An exoskeleton pushes the lower leg through a stiff shell on the calf's outer side. This note covers that shell.

Datum: the knee axis, heights below it. The shell is mounted on a flat block, 26 wide, 92 high and 5 thick, centred at 175. The block has four M4 clearance holes on its centreline, at 140, 160, 190 and 210, and the strut behind it is threaded. Screws go in from the leg's side, under a 4 mm felt liner, and must not be felt.

At 175 the leg's middle lies 51 mm inward of the shell's outer face. The side of the leg is flat for about 32 mm there, then turns 42° to front and back with a 27 mm outer radius. A soft wrap is bonded to the outside.

The knee's peak torque presses the leg fore and aft with 320 N at that height. Trousers and sweat are normal. Both legs use it, 400 a year in all.

Four screws in one line have to resist a push that acts 51 mm away, so the plate's bending strength beside that line decides the thickness. The moment is 320 × 51 = 16.3 N m. The plate bends over the edge of the block, which backs 92 of its 156 height. At 3 mm thick the mean stress there is 16,300 / (92 × 3² / 6) = 118 MPa, far below the yield of 7075-T6.

It is laser-cut flat, bent to the leg's form on a press brake with a round punch, and then drilled, so the bends cannot distort the holes. Paint comes last, as bare 7075 corrodes in sweat. The inner bend radius is 24 mm, eight times the thickness, as this alloy does not take tight bends.

The blank is about 80 wide near the foot and 91 at its widest, and narrows to a rounded top 88 below the knee. It so wraps past both bends and gives the leg a face to push on in each direction. All corners are rounded. Countersunk heads lie flush under the liner. Front and back are alike, so one shell fits both legs.

CAD program (CadQuery, mm):

```python
"""Shin shell. The knee axis is z, which points away from the wearer; y runs up the leg, so heights below the knee are negative.
The shell's outer face lies on the block at z = -19."""

import math
import cadquery as cq

CLEARANCE = {2: 2.4, 3: 3.4, 4: 4.5, 5: 5.5}
SUNK_HEAD = 2.24  # ISO 10642: head over thread diameter
SHANK_IN = -14
SEAT_T = 5
SHIN_SEAT_HOLES = [(0, v) for v in (-35, -15, 15, 35)]
SHIN_SEAT_Y = -175
SHELL_T = 3  # 7075; at the knee's peak torque of 56 N m it bears about 120 MPa
SHIN_FORM = dict(heights=(-325, -40), radius=27, flats=[(0, 43, 59), (42, 48, 63)])  # its front and one side
SHIN_SHELL = [(40, -244, 20), (46, -128, 30), (22, -88, 15)]  # its front half
SHIN_SEAT_SCREWS = [(x, SHIN_SEAT_Y + y) for x, y in SHIN_SEAT_HOLES]
PLATE = (-SHELL_T, 0)
SHIN_SHELL_Z = SHANK_IN - SEAT_T - SHELL_T

# The bend between the front flat and the side flat: its axis, and the angle it turns through
RADIUS = SHIN_FORM["radius"]
FRONT, SIDE = SHIN_FORM["flats"]
SIN, COS = math.sin(math.radians(SIDE[0])), math.cos(math.radians(SIDE[0]))
LOW, HIGH = [
    cq.Vector(((side - RADIUS) - (front - RADIUS) * COS) / SIN, y, SHANK_IN - SEAT_T - RADIUS)
    for y, front, side in zip(SHIN_FORM["heights"], FRONT[1:], SIDE[1:])
]
AXIS = (HIGH - LOW).normalized()
ONWARD = cq.Vector(AXIS.y, -AXIS.x, 0)
BEND = math.atan2(SIN, COS * AXIS.y)


def on_bend(r, turned, past=0):
    """A point of the section square to the bend's axis: at radius r, then straight on by past."""
    return (
        r * math.sin(turned) + past * math.cos(turned),
        r * math.cos(turned) - past * math.sin(turned),
    )


def point(u, v, w):
    """Where a point of the pattern lies on the leg."""
    flat = cq.Vector(abs(u), v, LOW.z) - LOW
    past = flat.dot(ONWARD)
    turned = min(max(past / RADIUS, 0), BEND)
    x, z = on_bend(RADIUS + w, turned, past - RADIUS * turned)
    p = LOW + AXIS * flat.dot(AXIS) + ONWARD * x + cq.Vector(0, 0, z)
    return cq.Vector(math.copysign(p.x, u), p.y, p.z)


# The bent sheet, larger than the shell all round
inner, outer = (RADIUS + w for w in PLATE)
sheet = (
    cq.Workplane(cq.Plane(origin=HIGH, xDir=ONWARD, normal=AXIS * -1))
    .moveTo(*on_bend(outer, 0, -20))
    .lineTo(*on_bend(outer, 0))
    .threePointArc(on_bend(outer, BEND / 2), on_bend(outer, BEND))
    .lineTo(*on_bend(outer, BEND, 20))
    .lineTo(*on_bend(inner, BEND, 20))
    .lineTo(*on_bend(inner, BEND))
    .threePointArc(on_bend(inner, BEND / 2), on_bend(inner, 0))
    .lineTo(*on_bend(inner, 0, -20))
    .close()
    .extrude((HIGH - LOW).Length)
    .mirror("YZ", union=True)
)

# The flat pattern, with a radius at each corner
foot, middle, top = SHIN_SHELL
corners = [c[:2] for c in SHIN_SHELL] + [(-u, v) for u, v, _ in SHIN_SHELL[::-1]]
pattern = (
    cq.Sketch()
    .polygon([*corners, corners[0]])
    .vertices(">X or <X")
    .fillet(middle[2])
    .reset()
    .vertices(">Y")
    .fillet(top[2])
    .reset()
    .vertices("<Y")
    .fillet(foot[2])
    .reset()
)

# The pattern bent round the form, with its edges square to the sheet
walls = []
for edge in pattern.edges().vals():
    count = max(round(edge.Length() / 10), 5)
    places = [edge.positionAt(k / count) for k in range(count + 1)]
    lines = [
        cq.Edge.makeSpline([point(p.x, p.y, w) for p in places], parameters=list(range(count + 1)))
        for w in (PLATE[0] - 1, PLATE[1] + 1)
    ]
    walls.append(cq.Face.makeRuledSurface(*lines))

inside = point(0, (foot[1] + top[1]) / 2, sum(PLATE) / 2)
pieces = sheet.val().split(cq.Shell.makeShell(walls)).Solids()
shell = cq.Workplane(obj=next(s for s in pieces if s.isInside(inside)))

# Clearance holes for ISO 10642 screws, sunk from the face next to the leg
seat = cq.Plane(origin=(0, 0, SHIN_SHELL_Z), xDir=(-1, 0, 0), normal=(0, 0, -1))
result = (
    shell.copyWorkplane(cq.Workplane(seat))
    .pushPoints([(-x, y) for x, y in SHIN_SEAT_SCREWS])
    .cskHole(CLEARANCE[4], SUNK_HEAD * 4, 90)
)
```
